This gear turns the arm of a micro servo: 0.157 N m at stall, ±90°. Heights are from the outer face of the cover's roof, up positive. The roof is 1.0 thick with a 5.48 bore. Two stop blocks hang from it to -1.95, from 3.3 radius outward, their faces 120° to each side of the middle direction; the gear must stop 96° from centre. Below the roof there is room for Ø9.7. The driving pinion has 10 teeth, module 0.3, 25°, shift +0.25, tips Ø3.63, from -6.85 to -2.05, 5.85 away, opposite the middle direction; the ratio is 2.9:1. Another gear ends at -6.7 on our axis and must not be touched. A sensor shaft, Ø1.4, flatted to 1.15 over its last 3.0, ends at -2.3 and must turn with the gear without play. Arms have 25 V-grooves, 0.2 deep on Ø5.4, a hub 3 deep and a 2 mm tapping screw. 300,000 a year, used in dry and damp air.

Wheel, stop lug, bearing journal and spline come in one acetal moulding, so nothing between tooth and arm can slip. Acetal slides well in the roof's bore and hardly swells in damp air.

The ratio gives 29 teeth. At stall they carry 0.157 N m / 4.35 mm = 36 N. A face of 4.35 keeps that near 60 MPa, against about 65 for the material, so the wheel uses nearly all the height there is.

A Ø6.4 collar runs 0.15 under the roof. The lug runs from the wheel's underside to the collar's top, 48° wide and out to 4.7 radius, which puts the stops at 96°. It fills four tooth gaps; at the stops its edge is 120° from the middle direction, so they never reach the pinion at 180°.

The socket is 4.2 deep and 0.05 tight on the round and on the flat, with a ramp that turns the shaft's flat into line. A ring cored 3.05 deep from below evens out the walls. The spline is 3.2 long, and a 1.7 pilot takes the arm screw. Three gate wells lie in the underside of the rim.

CAD program (FreeCAD, mm):

```python
"""Output gear. Height 0 is the wheel's underside, 6.5 below the outer face of the roof; the stop lug points along +x."""

import FreeCAD as App
import Part
from FreeCAD import Vector
from math import acos, cos, pi, radians, sin, sqrt, tan

SEAM_BREAK = 0.1
TOWER_TOP = 28.8
HEIGHT = 32.0
ROOF_T = 1.0
INSIDE_R, ROOT_R = 0.35, 0.2  # upright corners, and where a wall meets a floor
LEAD_IN = 0.3
SMALL_LEAD_IN = 0.15
ROOF = TOWER_TOP - ROOF_T
GEAR_DECK = 16.75
CENTRES = 5.85  # held to 0.02
MODULE, PINION, WHEEL = 0.3, 10, 29  # contact ratio 1.30, and over 1.1 with the play taken up
ANGLE, PINION_SHIFT, PINION_ADDENDUM, WHEEL_ADDENDUM, TRANSFER = 25, 0.25, 0.8, 1.1, 0.1
TIP_CLEARANCE, ROOT_ROUND, THINNING = 0.2, 0.3, 0.05  # in modules
KEY_PRESS = 0.05
SEAT_PLAY = 0.05
THRUST_H = 0.25
FACES = [0.9, 1.3, 1.8, 4.35]  # of the wheels
WHEEL_GAPS = [0.4, 0.5, 0.35]  # between wheels that overlap: 0.18 or more is left at the end of their float
LEVELS = [GEAR_DECK + THRUST_H + SEAT_PLAY + sum(FACES[:i] + WHEEL_GAPS[:i]) for i in range(4)]
GATE_WELL_D = 1.0
GATE_WELL_DEPTH = 0.3
SPLINE_D, SPLINE_TEETH, SPLINE_DEPTH, SPLINE_GROOVE = 5.4, 25, 0.2, 0.4
SPLINE_EDGE = 0.35
ARM_PILOT_D = 1.7  # for the arm's 2 mm tapping screw
ARM_PILOT_DEPTH = 4.5
COLLAR_D, COLLAR_PLAY = 6.4, 0.15
OUTPUT_HUB_D, OUTPUT_RIM_D, OUTPUT_WEB_T = 3.4, 5.6, 1.3
OUTPUT_GATE_RING = 6.8
LUG_R, LUG_ANGLE = 4.7, 48.0
POT_SHAFT_D, POT_KEY = 1.4, 1.15
SOCKET_DEPTH, POT_KEY_L = 4.2, 3.0  # the shaft stands on the socket's floor, and is round at its mouth
ORIGIN, UP = Vector(0, 0, 0), Vector(0, 0, 1)


def polar(r, angle):
    return Vector(r * cos(angle), r * sin(angle), 0)


def rims(part, z, r):
    """The round edges of radius r at height z."""
    circles = [e for e in part.Edges if isinstance(e.Curve, Part.Circle)]
    return [e for e in circles if abs(e.Curve.Center.z - z) < 1e-4 and abs(e.Curve.Radius - r) < 0.01]


def teeth(module, count, angle, shift, addendum, dedendum, thinning):
    """An involute spur gear with fully rounded roots; its first tooth points along +x."""
    alpha = radians(angle)
    pitch = module * count / 2
    base, tip, root = pitch * cos(alpha), pitch + module * (shift + addendum), pitch + module * (shift - dedendum)
    foot = root + ROOT_ROUND * module

    def half_tooth(r):
        roll = acos(min(base / r, 1))
        return (pi / 2 + 2 * shift * tan(alpha) - thinning) / count + tan(alpha) - alpha - tan(roll) + roll

    def spline(points):
        curve = Part.BSplineCurve()
        curve.interpolate(points)
        return curve.toShape()

    radii = [foot + (tip - foot) * k / 5 for k in range(6)]
    step = 2 * pi / count
    rising = [polar(r, -half_tooth(r)) for r in radii]
    falling = [polar(r, half_tooth(r)) for r in reversed(radii)]
    tooth = [
        spline(rising),
        Part.Arc(rising[-1], Vector(tip, 0, 0), falling[0]).toShape(),
        spline(falling),
        Part.Arc(falling[-1], polar(root, step / 2), polar(foot, step - half_tooth(foot))).toShape(),
    ]
    return Part.Face(Part.Wire([edge.rotated(ORIGIN, UP, 360 * k / count) for k in range(count) for edge in tooth]))


def wheel_teeth():
    """The wheel's shift makes up the centre distance."""
    shift = CENTRES / MODULE - (PINION + WHEEL) / 2 - PINION_SHIFT
    return teeth(MODULE, WHEEL, ANGLE, shift, WHEEL_ADDENDUM, PINION_ADDENDUM + TIP_CLEARANCE, THINNING - TRANSFER)


def keyed(d, across, less=0):
    """The section of a shaft with one flat, made smaller by less."""
    r, x = (d - less) / 2, across - (d + less) / 2
    y = sqrt(r**2 - x**2)
    start, end = Vector(x, y, 0), Vector(x, -y, 0)
    arc = Part.Arc(start, Vector(-r, 0, 0), end).toShape()
    flat = Part.LineSegment(end, start).toShape()
    return Part.Face(Part.Wire([arc, flat]))


def gate_wells(ring):
    """Three shallow wells in the underside of a gear."""
    return [Part.makeCylinder(GATE_WELL_D / 2, GATE_WELL_DEPTH, polar(ring / 2, 2 * pi * k / 3)) for k in range(3)]


key, wells = keyed(POT_SHAFT_D, POT_KEY, KEY_PRESS), gate_wells(OUTPUT_GATE_RING)
socket_r, key_from = (POT_SHAFT_D - KEY_PRESS) / 2, SOCKET_DEPTH - POT_KEY_L + ROOT_R
collar_top, spline_from, top = (z - LEVELS[3] for z in (ROOF - COLLAR_PLAY, TOWER_TOP, HEIGHT))

# Wheel, thrust collar and stop lug
wheel = wheel_teeth().extrude(Vector(0, 0, FACES[3]))
collar = Part.makeCylinder(COLLAR_D / 2, collar_top)
lug = Part.makeCylinder(LUG_R, collar_top, ORIGIN, UP, LUG_ANGLE).rotated(ORIGIN, UP, -LUG_ANGLE / 2)

# Journal and spline
journal = Part.makeCylinder(SPLINE_D / 2, top)
journal = journal.makeFillet(SPLINE_EDGE, rims(journal, top, SPLINE_D / 2))
groove = Part.Face(Part.makePolygon([
    Vector(SPLINE_D / 2 - SPLINE_DEPTH, 0, spline_from),
    Vector(SPLINE_D / 2 + SPLINE_DEPTH, -SPLINE_GROOVE, spline_from),
    Vector(SPLINE_D / 2 + SPLINE_DEPTH, SPLINE_GROOVE, spline_from),
    Vector(SPLINE_D / 2 - SPLINE_DEPTH, 0, spline_from),
])).extrude(Vector(0, 0, top - spline_from))
journal = journal.cut([groove.rotated(ORIGIN, UP, (360 * k + 180) / SPLINE_TEETH) for k in range(SPLINE_TEETH)])
gear = wheel.fuse([collar, lug, journal]).removeSplitter()

pilot = Part.makeCylinder(ARM_PILOT_D / 2, ARM_PILOT_DEPTH, Vector(0, 0, top - ARM_PILOT_DEPTH))
pilot = pilot.fuse(Part.makeCone(ARM_PILOT_D / 2, ARM_PILOT_D / 2 + SEAM_BREAK, SEAM_BREAK, Vector(0, 0, top - SEAM_BREAK)))
gear = gear.cut(pilot)

# Coring and gate wells
web = FACES[3] - OUTPUT_WEB_T
coring = Part.makeCylinder(OUTPUT_RIM_D / 2, web).cut(Part.makeCylinder(OUTPUT_HUB_D / 2, web))
coring = coring.makeFillet(INSIDE_R, [e for d in (OUTPUT_RIM_D, OUTPUT_HUB_D) for e in rims(coring, web, d / 2)])
gear = gear.cut([coring] + wells)

# The socket is tight on the round and on the flat, and a ramp turns the shaft's flat into line
socket = key.extrude(Vector(0, 0, SOCKET_DEPTH)).fuse([
    Part.makeCylinder(socket_r, key_from),
    Part.makeCone(socket_r, socket_r / 2, LEAD_IN, Vector(0, 0, key_from)),
    Part.makeCone(socket_r + SMALL_LEAD_IN, socket_r, SMALL_LEAD_IN),
]).removeSplitter()
gear = gear.cut(socket).removeSplitter()

result = gear
Part.show(result)
```
